This flange passes a robot joint's torque, 36 N m peak at up to 40 rpm, to the arm. z runs rearward from the fixed link's face. The arm link seats at z -12, with a 36 mm H7 recess 3.5 mm deep. Its eight M3 screws, at 30° and 60° in each quadrant on a 44 mm circle, run on into a steel race, which has four spare M3 threads at 0° + 90°. Ahead of the race lies a steel ring, 50 mm outside, z -6.5 to 0.9; four screw heads, 4.5 x 2.5 mm, stand on its front at 45° + 90°, same circle. An O-ring in that front, in a groove from 37.2 to 39 mm across, seals against the flange. A 19 x 5 mm bearing sits at z -10.7 to -5.7, a 0.6 mm wave washer ahead of it. An encoder shaft's head, 12.028 to 12.039 mm, sits at z -13.8 to -11.3 and must stand square. A fixed 54.6 mm bore surrounds everything. Splashes reach the front. 500 yearly.

At the 44 mm circle the peak torque is 36 / 0.022 = 1,640 N, held by friction. The four spare threads take sunk M3 screws, so the flange stays on without the arm. The arm link's face is clamped by its own eight only, which hold 2,400 N at 2 kN each.

It is turned from 6061 bar. A skirt back to z 1.5, bored 50.005 mm H6, centres it on the steel ring. Skirt, bearing seat and encoder seat are cut in one chucking, because all three must share an axis.

The encoder seat is 12 mm H6, a press fit of 0.017 to 0.039 mm. Its floor is relieved in the middle, so the head stands on the rim and is squared by it.

Pockets of 4.7 mm clear the screw heads and clock the flange. They stay 0.15 mm outside the O-ring's groove, so the flange's flat face covers it all round and keeps splashes that pass the screw holes out of the gear. The 54 mm outside leaves 0.3 mm to the fixed bore. The pilot is 36 mm h7, 3 mm high.

The model, in CadQuery:

```python
"""Output flange."""

import math
import cadquery as cq

EDGE, LEAD, SMALL = 0.5, 0.3, 0.2  # chamfers: outer edges, lead-ins, narrow steps
FRONT_PLAY = 0.005
CLEAR_M3 = 3.5
FLANGE_D, FLANGE_FACE, PILOT_D, PILOT_FACE = 54, -12, 36, -15
OUTPUT_PCD, OUTPUT_PLACES, FLANGE_CBORE_D, FLANGE_SEAT = 44, 12, 6, -8.8
SKIRT_END, FLANGE_FLOOR = 1.5, -11.3  # the skirt centres the flange on the circular spline
SPLINE_SCREW_ANGLE, HEAD_POCKET_D, HEAD_POCKET_DEPTH = 45, 4.7, 2.8
SPLINE_D = 50
SPLINE_FRONT = -6.5
FRONT_BEARING = (10, 19, 5)
FRONT_SEAT = FRONT_BEARING[1] + FRONT_PLAY  # this outer ring slides on its wave washer
ROD_FRONT = -13.8
ROD_SEAT = 12
ROD_RELIEF_D = 8
ROD_RELIEF = ROD_FRONT - 0.1
FLANGE_SECTION = [
    (0, PILOT_FACE), (PILOT_D, PILOT_FACE, EDGE), (PILOT_D, FLANGE_FACE), (FLANGE_D, FLANGE_FACE, LEAD), (FLANGE_D, SKIRT_END, LEAD),
    (SPLINE_D + FRONT_PLAY, SKIRT_END, LEAD), (SPLINE_D + FRONT_PLAY, SPLINE_FRONT), (FRONT_SEAT, SPLINE_FRONT, LEAD), (FRONT_SEAT, FLANGE_FLOOR),
    (ROD_SEAT, FLANGE_FLOOR, SMALL), (ROD_SEAT, ROD_FRONT), (ROD_RELIEF_D, ROD_FRONT), (ROD_RELIEF_D, ROD_RELIEF), (0, ROD_RELIEF)]


def chamfered(section):
    """The corners of a half section as radius and z, a list for each, with its chamfer worked out."""
    points = [cq.Vector(corner[0] / 2, corner[1]) for corner in section]
    out = []
    for k, (corner, here) in enumerate(zip(section, points)):
        ways = [(points[(k + step) % len(points)] - here).normalized() * corner[2] for step in (-1, 1)] if len(corner) > 2 else [cq.Vector()]
        out.append([((here + way).x, (here + way).y) for way in ways])
    return out


def half_section(section):
    return cq.Workplane("XZ").polyline([point for corner in chamfered(section) for point in corner]).close()


def circle_of(pcd, count, start=0):
    return [(pcd / 2 * math.cos(math.radians(start + 360 * k / count)), pcd / 2 * math.sin(math.radians(start + 360 * k / count))) for k in range(count)]


def discs(places, d, z):
    return cq.Workplane("XY", origin=(0, 0, z)).pushPoints(places).circle(d / 2)


OUTPUT_HOLES = circle_of(OUTPUT_PCD, OUTPUT_PLACES)
FLANGE_SCREWS, SPLINE_SCREWS = OUTPUT_HOLES[::3], circle_of(OUTPUT_PCD, 4, SPLINE_SCREW_ANGLE)

flange = (
    half_section(FLANGE_SECTION).revolve(360, (0, 0, 0), (0, 1, 0))
    .cut(discs(OUTPUT_HOLES, CLEAR_M3, FLANGE_FACE).extrude(SPLINE_FRONT - FLANGE_FACE))
    .cut(discs(FLANGE_SCREWS, FLANGE_CBORE_D, FLANGE_FACE).extrude(FLANGE_SEAT - FLANGE_FACE))
)
flange = (
    flange.edges("%CIRCLE")
    .filter(lambda e: abs(e.Center().z - FLANGE_FACE) < SMALL and e.radius() < FLANGE_CBORE_D)
    .chamfer(SMALL)
)
# The heads of the circular spline's screws stand in these pockets and clock the flange
flange = flange.cut(discs(SPLINE_SCREWS, HEAD_POCKET_D, SPLINE_FRONT).extrude(-HEAD_POCKET_DEPTH))

result = flange
```
